Four of these hold a lift deck 461 mm above a base plate in the trunk of a mobile robot, so 480 are needed a year. Both plates are 5 mm thick, and one M5 screw comes through each, on the part's axis. A drawer runner for the liquid tank is fixed to the side facing the robot's middle, 62 mm above the foot, and loads it with up to 150 N; its position is set at assembly. Hoses and leads must be tied on at various heights. When somebody pushes the robot's screen with 100 N, each part sees 25 N sideways at its top and up to 250 N along its length. The tank and passing leads leave a space about 30 mm square. Disinfectant mist may reach it.

Fixings are wanted at heights that are settled only at assembly, so slotted aluminium profile suits better than a plain bar: a nut in its slot takes the runner anywhere along it, and ties find a hold too. Disinfectant mist can pit bare aluminium, so the profile is bought anodised, as it is commonly stocked; only the sawn ends and the threads stay bare, and the plates cover those.

The section is 20 x 20 mm with a 6 mm slot on each side. Taken as a cantilever, the sideways load bends the foot with 25 × 461 = 11,500 N mm. The profile's section modulus is about 750 mm³, so the stress is about 15 MPa, small for this alloy.

The only work is a square saw cut to 461 mm and an M5 thread in the 4.2 mm core at each end. The threads are 14 mm deep; a 16 mm screw through a 5 mm plate uses 11 of them. Square ends matter, because the deck stands on them.

CAD program (build123d, mm):

```python
"""Lower upright."""

from build123d import *

WALL = 3  # of the plastic shell under the base plate
BAND_FOOT = 268
PLATE_T = 5
MODULE_Z = BAND_FOOT + WALL
MODULE_TOP = MODULE_Z + PLATE_T
PROFILE, PROFILE_SLOT, PROFILE_CORE = 20, 6, 4.2  # 20 x 20 aluminium profile, slot 6
DECK_Z = 737
ON = (Align.CENTER, Align.CENTER, Align.MIN)


def profile_corners():
    """Outline of the slotted profile."""
    h, lip = PROFILE / 2, PROFILE_SLOT / 2
    side = [(h - 0.8, -h), (h, -h + 0.8), (h, -lip), (h - 1.8, -lip), (h - 1.8, -5.5), (h - 3.4, -5.5), (4, -2.9), (4, 2.9), (h - 3.4, 5.5),
            (h - 1.8, 5.5), (h - 1.8, lip), (h, lip)]
    return [(x * c - y * s, x * s + y * c) for c, s in ((1, 0), (0, 1), (-1, 0), (0, -1)) for x, y in side]


UPRIGHT_THREAD = 14
LOWER_L = DECK_Z - MODULE_TOP
length = LOWER_L

with BuildPart() as part:
    with BuildSketch():
        Polygon(*profile_corners(), align=None)
        Circle(PROFILE_CORE / 2, mode=Mode.SUBTRACT)
    extrude(amount=length)
    with Locations((0, 0, 0), (0, 0, length - UPRIGHT_THREAD)):
        Cylinder(2.5, UPRIGHT_THREAD, align=ON, mode=Mode.SUBTRACT)

result = part.part
```
